Front cover of a robot hand's palm. In mm from the wrist's axis and flange: x to the thumb, y to the back, z to the fingertips.
- Meets the back cover at y 2, and beside the thumb at x 30.6, up to z 84; meets the knuckle cover along a wavy seam that rises from z 103 at the little finger to 113 in mid-palm.
- Held by M1.6 screws from the front at (-34.8,-11,74.4) and (-4.7,-16,46.1).
- Behind it, two chassis ribs end at y -1, at x -21.9 and -4.4. Three finger drives, 14 wide, end at y -4, at x -33, 4.4 and 24.2.
- The thumb's rubber boot hooks into an oval opening, 42.8 × 38.8, with a 1.4 thick rim, whose end beyond x 30.6 is on the back cover. It is centred on (21.6,-15.9,63.7) and faces 53° from the thumb's side towards the front.
- A silicone pad, 0.9 thick, is bonded flush into the front.
- Grip presses on it with 40 N.
- 200 a year; no tool above 2,000 euros.

A hand-shaped shell with an oblique opening would need a costly mould, so it is printed in PA12 powder, without a tool.

The wall is 2 mm. The pad's recess would thin it to about half, so the inside is built up by the same 0.9 mm there. Three small holes in the recess take pegs that hold the pad in place while its adhesive cures.

A 2 mm nylon wall would still give under 40 N. Five webs, 1.6 mm thick, run back from it and rest on the two ribs and the three drives, so the grip goes into metal. Printing them costs almost nothing.

Round each screw a boss of 5.6 mm reaches back to its seat, and the heads lie sunk in 3.4 mm holes. Thin lips along the sides enter the back cover and keep the joint flush. A sill inside stiffens the narrow strip under the thumb's opening.

CAD program (build123d, mm):

```python
"""Palm shell."""

import cmath
import math
from functools import cache
from itertools import pairwise
from build123d import *

CUT, KEEP = Mode.SUBTRACT, Mode.INTERSECT
X, Y, Z = Vector(1, 0, 0), Vector(0, 1, 0), Vector(0, 0, 1)
PLATFORM_Z = 40
KNUCKLE_Y = 3
FINGERS = {"index": (24.2, 122.5, 0, 1, 42.5), "middle": (4.4, 130, 0, 62, 46.5), "ring": (-14.1, 124.6, 1, 55, 42.5), "little": (-33.1, 117.3, 2.2, 60, 36.5)}
PROXIMAL = 35
CRANK, ANCHOR, CURL = (-6.4, 4.3), (5.4, 2.6), (-3.6, 2.7)
ROD_L = 14
BASE_FRONT = -7
BASE_END = -32.2
NUT_PIN_Y = -6.1
FLANGE_PLATE = 1.5
MOTOR_D = 12
MOTOR_L = 30
MOTOR_Z = BASE_END - FLANGE_PLATE
THUMB_AXIS = (17.5, -13)
THUMB_SWING = 35
ELBOW = (34.5, 69)
THUMB_CRANK = (-9.8, 3.5)
THUMB_ROD_L = 13.8
BOOT_FOLDS = [(6.5, 86, 3.5, 41.3, 20.4, 18, 2.7), (8.1, 83, 6, 42.8, 17.8, 15.5, 2.4), (9.6, 85.6, 10.2, 41.4, 19.8, 11.5, 2.3), (11.8, 79.5, 15.6, 45.8, 15.6, 8.5, 2.2), (12.9, 84.6, 21.6, 44.8, 18, 6, 2.2),
              (15.6, 79, 26.4, 50.8, 13.8, 3.5, 2.2), (15.8, 83.6, 32.4, 50.4, 16.5, 1.5, 2.2), (19.6, 79.6, 36, 58, 12.6, 0.5, 2.4), (18.3, 84.8, 39.9, 58.5, 15, 0, 2.5), (19.4, 86.7, 43.1, 66.5, 13, 0, 2.8),
              (20.1, 88, 44.4, 74, 12.6, 0, 2.8), (20.8, 89.3, 44.7, 82, 12.1, 0, 2.8), (22.6, 92.4, 45.1, 89.8, 11.6, 0, 2.8)]  # only the first, at the palm, shapes this part
BOOT_FULL = 2.8
BOOT_SEAT = 1
RIM_T = 1.3
MODULE = 0.6
TEETH = 31
WORM_D = 8.4
WORM_Z = 49.5
CENTRES = (MODULE * TEETH + WORM_D) / 2
WORM_Y = THUMB_AXIS[1] + CENTRES
WORM_FACE = -10.3
WORM_MOTOR = WORM_FACE - FLANGE_PLATE
BELLY_Z = 43.5
RIB_Y = -1
BRIDGE_Z = 74.4
PALM_ROWS = [(40.3, -23.8, 23.8, -23.4, 23.4, 2, 2, 0), (43, -29.4, 29.5, -23.8, 23.6, 2.2, 2.2, 0), (47.4, -34.3, 32.8, -24.2, 23.7, 2.5, 2.6, 0), (53.3, -38.5, 34.4, -24.3, 23.7, 2.9, 3, 0),
             (60, -40.9, 35, -23.9, 23.6, 3.3, 3.3, 0.5), (71, -42.2, 35.2, -22.4, 23.3, 3.9, 3.6, 1), (86, -43.3, 35.3, -19.6, 22.4, 4.1, 4, 2), (102, -44.5, 35.3, -16.2, 20.2, 4.2, 4.8, 3),
             (112, -44.8, 35.2, -14.5, 18.6, 4.2, 5, 3), (121, -44.5, 35, -13, 17.3, 4.2, 5, 3), (129, -43.6, 34.3, -11.5, 15.6, 4.2, 5, 3), (137, -42, 33, -10, 13.3, 4.2, 5, 3)]
WALL = 2
SPLIT_Y = 2
BLEND, BLEND_STEPS = 3, 8  # round the ball of the thumb
PALM_LIPS = [(-50, -30, 58, 99), (25, 45, 90, 107)]
RIM = [(-48, 121, 0), (-43.1, 120, 0.5), (-42.3, 107.3, 4.5), (-28, 107.5, 3), (-23, 114, 3), (-9, 114.3, 4), (-4, 117.3, 4), (11, 117.3, 4), (16, 114.7, 4), (30.8, 114.8, 4.5), (33.2, 126, 1), (38, 127, 0)]
CROWN = [(-48, 119.5, 0), (-43.2, 120.5, 1), (-40, 126, 3), (-27, 127, 9), (-19, 131.5, 9), (4, 135.5, 40), (28, 131, 9), (38, 126, 0)]
WAVE = [(-48, 98), (-40, 98.2), (-30, 99.8), (-20, 102.8), (-9.5, 106.1), (3, 108), (22, 106.7), (38, 106.1)]  # upper edge of the first rib on the silicone pad; the seam lies SEAM_RISE above it
SEAM_RISE = 4.6
RIB_PITCH = 6.25
RIB_W = 3.9
PAD_T = 0.9
RIB_SPANS = [(-39.4, 29.9, RIB_W), (-39.2, 29.7, RIB_W), (-38.6, 29.7, RIB_W), (-37.6, -11.2, 10.4)]
PALM_WEBS, PALM_WEB_T = [(-22.4, RIB_Y, 80, 104.5), (-4.5, RIB_Y, 88, 110), *((x, KNUCKLE_Y + BASE_FRONT, z0, z1) for x, z0, z1 in ((-37, 85.5, 100), (9.4, 98, 110.5), (19.2, 91, 110)))], 1.6
PALM_PEGS, PEG_D = [(-33, 97), (-15, 79.5), (23, 104.5)], 1.7
PALM_SCREWS, PALM_HOLE_D = [(-34.8, -11, BRIDGE_Z), (-4.7, -16, 46.1)], 3.4


def turned(point, angle):
    return complex(*point) * cmath.rect(1, math.radians(angle))


def angle_of(z):
    return math.degrees(cmath.phase(z))


def uv(z):
    return z.real, z.imag


def face_of(bends, plane):
    """A face from arcs (start, middle, end), joined by straight lines."""
    edges = []
    for (a, m, b), (following, _, _) in pairwise(bends + bends[:1]):
        if abs(a - b) > 1e-6:
            edges.append(Edge.make_three_point_arc(uv(a), uv(m), uv(b)))
        if abs(b - following) > 1e-6:
            edges.append(Edge.make_line(uv(b), uv(following)))
    return plane * Face(Wire(edges))


def rounded(corners, plane=Plane.XY, radius=0):
    """A polygon of corners (u, v) or (u, v, radius)."""
    points, bends = [complex(*c[:2]) for c in corners], []
    for k, p in enumerate(points):
        r = corners[k][2] if len(corners[k]) > 2 else radius
        a, b = ((q - p) / abs(q - p) for q in (points[k - 1], points[(k + 1) % len(points)]))
        half = abs(cmath.phase(b / a)) / 2
        bends.append((p + a * r / math.tan(half), p + (a + b) / abs(a + b) * (r / math.sin(half) - r), p + b * r / math.tan(half)) if r else (p, p, p))
    return face_of(bends, plane)


def rectangle(u0, v0, u1, v1, plane=Plane.XY, radius=0):
    return rounded([(u0, v0), (u1, v0), (u1, v1), (u0, v1)], plane, radius)


def front(y):
    """The plane at that y, for outlines in (x, z)."""
    return Plane.XZ.offset(-y)


def block(x0, x1, y0, y1, z0, z1):
    return Solid.make_box(x1 - x0, y1 - y0, z1 - z0, Plane((x0, y0, z0)))


def post(d, at, way, length, mode=Mode.ADD):
    add(Solid.make_cylinder(d / 2, length, Plane(at, z_dir=way)), mode=mode)


def hole(d, at, way, depth):
    post(d, at, way, depth, CUT)


def hoop(points):
    return Wire([Edge.make_spline(list(points), periodic=True, parameters=list(range(len(points) + 1)))])


def oval_points(x0, x1, y0, y1, full_front, full_back, mid, plane):
    """A section between an ellipse (fullness 2) and a rectangle."""
    points, count = [], 40
    for k in range(count):
        u, v = uv(turned((0, 1), 360 * (k + 0.5) / count))
        full, reach = (full_back, y1 - mid) if v > 0 else (full_front, mid - y0)
        r = (abs(u) ** full + abs(v) ** full) ** (-1 / full)
        points.append(plane.from_local_coords(((x0 + x1 + (x1 - x0) * r * u) / 2, mid + reach * r * v, 0)))
    return points


def oval(*sizes):
    return hoop(oval_points(*sizes))


def eased(rows, steps, between):
    """More rows between the given ones, on curves that never overshoot them."""
    rates = [[(v - u) / h for u, v in zip(a, b)] for (a, b), h in zip(pairwise(rows), steps)]
    slopes = [rates[0], *([2 * p * q / (p + q) if p * q > 0 else 0 for p, q in zip(a, b)] for a, b in pairwise(rates)), rates[-1]]
    out = []
    for k, h in enumerate(steps):
        for t in (i / between for i in range(between)):
            out.append([(1 + 2 * t) * (1 - t) ** 2 * a + t * (1 - t) ** 2 * h * p + t * t * (3 - 2 * t) * b + t * t * (t - 1) * h * q for a, b, p, q in zip(rows[k], rows[k + 1], slopes[k], slopes[k + 1])])
    return out + [rows[-1]]


def skin(rows, under=0):
    """The solid through these rows, or the one that lies so far under its surface."""
    moved, inward = [], (1, -1, 1, -1)
    for k, row in enumerate(rows):
        a, b = rows[max(k - 1, 0)], rows[min(k + 1, len(rows) - 1)]
        leans = [s * (b[i] - a[i]) / (b[0] - a[0]) for i, s in enumerate(inward, 1)]
        drop = under * math.sin(math.atan(sum(leans) / 4))
        moved.append((row[0] - drop, *(v + s * (under * math.hypot(1, lean) - lean * drop) for v, s, lean in zip(row[1:5], inward, leans)), *row[5:]))
    steps = [math.hypot(b[0] - a[0], b[1] - a[1]) for a, b in pairwise(moved)]
    return Solid.make_loft([oval(*row[1:], Plane.XY.offset(row[0])) for row in eased(moved, steps, 2)])


@cache
def palm_skin(under=0):
    return skin(PALM_ROWS, under)


def fold_plane(fold):
    top, bottom = Vector(0, *fold[:2]), Vector(0, *fold[2:4])
    up = (top - bottom).normalized()
    side = X.rotate(Axis((0, 0, 0), up), -fold[5])
    return Plane((top + bottom) / 2, x_dir=side, z_dir=up.cross(side))


def fold_points(fold, under=0, out=0, tuck=0):
    """The boot's outline at a fold; x points to the palm and y down."""
    w, h = fold[4] - under, math.dist(fold[:2], fold[2:4]) / 2 - under
    return oval_points(tuck - w, w, -h, h, BOOT_FULL, fold[6], 0, fold_plane(fold).offset(out))


def fold_wire(fold, under=0, out=0):
    return hoop(fold_points(fold, under, out))


def boot_mouth(under, start, end):
    """A prism on the boot's root, in the palm's frame."""
    root = BOOT_FOLDS[0]
    return THUMB * Solid.extrude(Face(fold_wire(root, under, start)), fold_plane(root).z_dir * (end - start))


def wave_band(low, high, y):
    """The face between two copies of the palm's wave."""
    a, b = (Edge.make_spline([(x, y, z + rise) for x, z in WAVE]) for rise in (low, high))
    return Face(Wire([a, Edge.make_line(a @ 1, b @ 1), b, Edge.make_line(b @ 0, a @ 0)]))


def pad_prism(more=0):
    """The palm pad's outline, drawn through the front of the palm."""
    edge = 0.4 + more
    (x0, x1, _), (x2, x3, width) = RIB_SPANS[0], RIB_SPANS[-1]
    sides = [(x0 - edge, 120), (x0 - edge, 84), (x2 - edge, 68), (x2 - edge, 60)]
    upper = wave_band(-2 * RIB_PITCH - RIB_W - edge, edge, -32) & rounded([*sides, (x1 + edge, 60), (x1 + edge, 120)], front(-32))
    lower = wave_band(-3 * RIB_PITCH - width - edge, -2 * RIB_PITCH, -32) & rounded([*sides, (x3 + edge, 60), (x3 + edge, 120)], front(-32))
    return Solid.extrude(upper.face(), Y * 27) + Solid.extrude(lower.face(), Y * 27)


def above(edge, y0, y1, drop=0):
    """All that lies above an edge in (x, z)."""
    corners = [(x, z - drop, r) for x, z, r in edge] + [(edge[-1][0], 150), (edge[0][0], 150)]
    return Solid.extrude(rounded(corners, front(y0)), Y * (y1 - y0))


def knuckle(finger):
    x, z, fan = FINGERS[finger][:3]
    return Pos(x, KNUCKLE_Y, z) * Rot(0, -fan, 0)


def pivot(point, angle=0):
    return Pos(0, *uv(point)) * Rot(angle, 0, 0)


def drive_places(base, crank, rod=ROD_L):
    """The drive rod and the nut, for a crank pin at that point of the base."""
    nut = complex(NUT_PIN_Y, crank.imag - math.sqrt(rod**2 - (crank.real - NUT_PIN_Y) ** 2))
    return {"base": base, "rod": base * pivot(crank, angle_of((crank - nut) / 1j)), "nut": base * Pos(0, 0, nut.imag)}


def finger_places(finger):
    """Each link of a finger as posed: the crossed four-bar sets the tip."""
    base, flexion = knuckle(finger), FINGERS[finger][3]
    joint, anchor, curl = turned((0, PROXIMAL), flexion), complex(*ANCHOR), complex(*CURL)
    bar, span = PROXIMAL * 1j + curl - anchor, anchor - joint
    opening = math.acos((abs(span) ** 2 + abs(curl) ** 2 - abs(bar) ** 2) / (2 * abs(span) * abs(curl)))
    arm = cmath.rect(abs(curl), cmath.phase(span) - opening)
    return drive_places(base, turned(CRANK, flexion)) | {
        "proximal": base * Rot(flexion, 0, 0),
        "tip": base * pivot(joint, angle_of(arm / curl)),
        "coupler": base * pivot(anchor, angle_of((joint + arm - anchor) / bar)) * pivot(-anchor),
    }


def spot(place, x=0, y=0, z=0):
    return (place * Pos(x, y, z)).position


def way_of(place, way):
    return spot(place, *way) - place.position


THUMB = Pos(*THUMB_AXIS, 0) * Rot(0, 0, -90 - THUMB_SWING)
THUMB_FRAME = THUMB * Pos(0, *ELBOW) * Rot(0, 180, 0)
WORM = Pos(THUMB_AXIS[0], WORM_Y, WORM_Z) * Rot(0, 90, 0)
POSED = {finger: finger_places(finger) for finger in FINGERS}
DRIVES = POSED | {"thumb": drive_places(THUMB_FRAME, complex(*THUMB_CRANK).conjugate(), THUMB_ROD_L)}
MOTORS = {name: places["base"] * Pos(0, 0, MOTOR_Z) for name, places in DRIVES.items()} | {"rotation": WORM * Pos(0, 0, WORM_MOTOR)}


def blend(a, b, crease):
    """A hollow blend along the crease between two bodies, which fades into them, and ends short of the boot."""
    sections, sides = [], [body.faces().sort_by(SortBy.AREA)[-1] for body in (a, b)]
    flip = (crease @ 0).X > (crease @ 1).X
    for k in range(BLEND_STEPS + 1):
        at = crease @ abs(flip - 0.02 - 0.66 * k / BLEND_STEPS)
        m, n = (side.normal_at(at) for side in sides)
        up, reach = (m + n).normalized(), BLEND * (0.25 + 0.75 * math.sin(math.pi * k / BLEND_STEPS) ** 0.5)
        p, q = (at + (v - u * u.dot(v)).normalized() * reach - up * 0.1 for u, v in ((m, n), (n, m)))
        hollow = Edge.make_bezier(p, (p + q + at * 4) / 6, q)
        sections.append(Wire([hollow, Edge.make_line(q, at - up), Edge.make_line(at - up, p)]))
    return Solid.make_loft(sections)


@cache
def whole_shell():
    """The palm's wall with the ball of the thumb and the boot's seat, before it is parted."""
    root = BOOT_FOLDS[0]
    foot = fold_plane(root).offset(-15.5)
    mound, mound_room = (THUMB * Solid.make_loft([oval(-20.5 + under, 29.6 - under, -23.5 + under, 20.5 - under, 3.5, 3, -10, foot), fold_wire(root, rim, out)]) for under, rim, out in ((0, -1.1, 0.4), (2.3, -0.05, -RIM_T - 0.1)))
    with BuildPart() as shell:
        add(palm_skin())
        add(mound)
        creases = shell.edges(Select.NEW)
        fillet(creases.sort_by(Axis.Z)[-1], BLEND)
        add(blend(palm_skin(), mound, creases.sort_by(Axis.Y)[0]))
        add(palm_skin(WALL) - boot_mouth(-1.8, -RIM_T - 0.2, 20), mode=CUT)
        add(mound_room, mode=CUT)
        add(boot_mouth(BOOT_SEAT, -2.5, 1), mode=CUT)
        add(boot_mouth(-0.2, 0, 20), mode=CUT)
        hole(42.4, (0, 0, PLATFORM_Z - 1), Z, 3.5)
        hole(MOTOR_D + 0.7, spot(MOTORS["little"], z=-MOTOR_L), way_of(MOTORS["little"], Z), 6)
        add(above(CROWN, SPLIT_Y, 30), mode=CUT)
        add(above(RIM, -30, SPLIT_Y), mode=CUT)
    return shell.part


def before_parting(play=0):
    return block(-60, 60, -60, SPLIT_Y + play, 30, 150)


def thumb_strip(play=0):
    """The wall behind the thumb, which belongs to the back shell."""
    return block(30.6 + play, 70, -70, 10, 20, 84 - play)


def parting_lips(spans, play=0):
    """Lips of the front half that enter the back shell's rebate"""
    lips = []
    for x0, x1, z0, z1 in spans:
        lip = palm_skin(WALL / 2 + 0.05 - play) & block(x0, x1, SPLIT_Y - 1.5, SPLIT_Y + 1.5 + play, z0 - play, z1 + play)
        lips.append(lip if play else lip - palm_skin(WALL + 0.3))
    return lips


wall = whole_shell()
with BuildPart() as shell:
    add(wall)
    add(before_parting(), mode=KEEP)
    add(thumb_strip(), mode=CUT)
    extrude(wave_band(SEAM_RISE, 50, -40), 60, Y, mode=CUT)
    add(parting_lips(PALM_LIPS))
    sill = Solid.revolve(rectangle(17.6, PALM_ROWS[0][0], 23, BELLY_Z - 0.3, Plane.XZ), 68, Axis.Z)  # stiffens the strip under the boot
    add(Rot(0, 0, -64) * sill - boot_mouth(0.1, -3.6, 9))
    add((pad_prism(1.5) & palm_skin(1.6)) - palm_skin(WALL + PAD_T) - boot_mouth(-1.8, -12, 9))
    add([block(x - PALM_WEB_T / 2, x + PALM_WEB_T / 2, -30, y, z0, z1) & palm_skin(1.4) for x, y, z0, z1 in PALM_WEBS])
    add(pad_prism(0.1) - palm_skin(PAD_T), mode=CUT)
    add([Solid.make_cylinder(PEG_D / 2 + 0.05, 20, Plane((x, -8, z), z_dir=-Y)) for x, z in PALM_PEGS], mode=CUT)
    for x, y, z in PALM_SCREWS:
        add(Solid.make_cylinder(2.8, 15, Plane((x, y, z), z_dir=-Y)) & palm_skin(1.4))
        hole(1.8, (x, y, z), -Y, 2)
        hole(PALM_HOLE_D, (x, y - 1.5, z), -Y, 15)

result = shell.part
```
